In the little finger of a prosthetic hand, one link makes the middle joint bend as the knuckle bends. Please design that link.

It joins two 2 mm steel pins, 36.72 mm apart: the near one, made 2.02 mm thick for its press fit and fixed in the palm, the far one in the middle segment. It swings on both, in a slot 2.0 mm wide.

Two 4 mm bushes cross its plane. With the finger bent back, one has its centre 4.1 mm along from the near pin and 3.1 mm to one side of the line between the pins. With the finger fully curled, the other is 3.9 mm back from the far pin and 3.1 mm off on the opposite side.

The load is 100 N in compression, when something pulls the curled finger open. It gets greased, but sweat may reach it. Quantity: 26 a year.

A flat strap does this job, so I cut it by laser from 1.5 mm stainless spring steel 301 and ream both holes in a jig. That leaves 0.5 mm of side room in the slot. The holes are 2.07 mm at the palm end and 2.05 mm at the other.

The strap is 2.8 mm wide. If it ran straight, its edge would need 1.4 + 2.0 = 3.4 mm to pass a bush, and there is 3.1 mm. It therefore bows by 0.6 mm away from the first bush and 0.6 mm the other way near the second, which leaves about 0.3 mm at the first and about 0.2 mm at the second, where the strap widens toward its eye.

Compression is no problem: π²EI/L² gives about 1,100 N for this section and length, eleven times the load. The eyes have a radius of 1.9 mm, so about 0.9 mm of metal surrounds each hole.

CAD program (OpenSCAD, mm):

```openscad
// Little long link.

$fn = 96;

LITTLE_FIRST = 36.5;
STRAIGHT = 8;
ANCHOR_AT = [5.2, 138];  // long link, in the palm
LONG_AT = [5, -140];  // long link, on the middle segment
LINK_PIN = 2;
PLAY = 0.05;
TIGHT = 0.02;
LINK_T = 1.5;
LINK_EYE = 1.9;
LINK_WIDTH = 2.8;
LINK_BOW = 0.6;

// [y, z] of a polar place on a segment that is bent by so many degrees.
function polar(place, turned = 0) =
    place[0] * [-sin(place[1] + turned), cos(place[1] + turned)];

function long_link_length(first) =
    norm(polar([first, 0], STRAIGHT) + polar(LONG_AT, STRAIGHT) - polar(ANCHOR_AT));

// Round eyes [[x, y], radius], each joined to the next by their common tangents.
module strap(eyes) {
    for (i = [0 : len(eyes) - 2])
        hull()
            for (eye = [eyes[i], eyes[i + 1]])
                translate(eye[0])
                    circle(eye[1]);
}

// A flat piece of the child's outline with round holes [diameter, [x, y]].
module plate(thickness, holes) {
    difference() {
        linear_extrude(thickness)
            children();
        for (hole = holes)
            translate(hole[1])
                cylinder(h = 3 * thickness, d = hole[0], center = true);
    }
}

// It bows round the knuckle's bush, and the other way round the middle joint's.
module long_link(first) {
    length = long_link_length(first);
    eyes = [
        [[0, 0], LINK_EYE],
        [[3.6, LINK_BOW], LINK_WIDTH / 2],
        [[10, LINK_BOW / 4], LINK_WIDTH / 2],
        [[length - 10, -LINK_BOW / 4], LINK_WIDTH / 2],
        [[length - 3.6, -LINK_BOW], LINK_WIDTH / 2],
        [[length, 0], LINK_EYE]
    ];
    plate(LINK_T, [[LINK_PIN + PLAY + TIGHT, [0, 0]], [LINK_PIN + PLAY, [length, 0]]])
        strap(eyes);
}

long_link(LITTLE_FIRST);
```
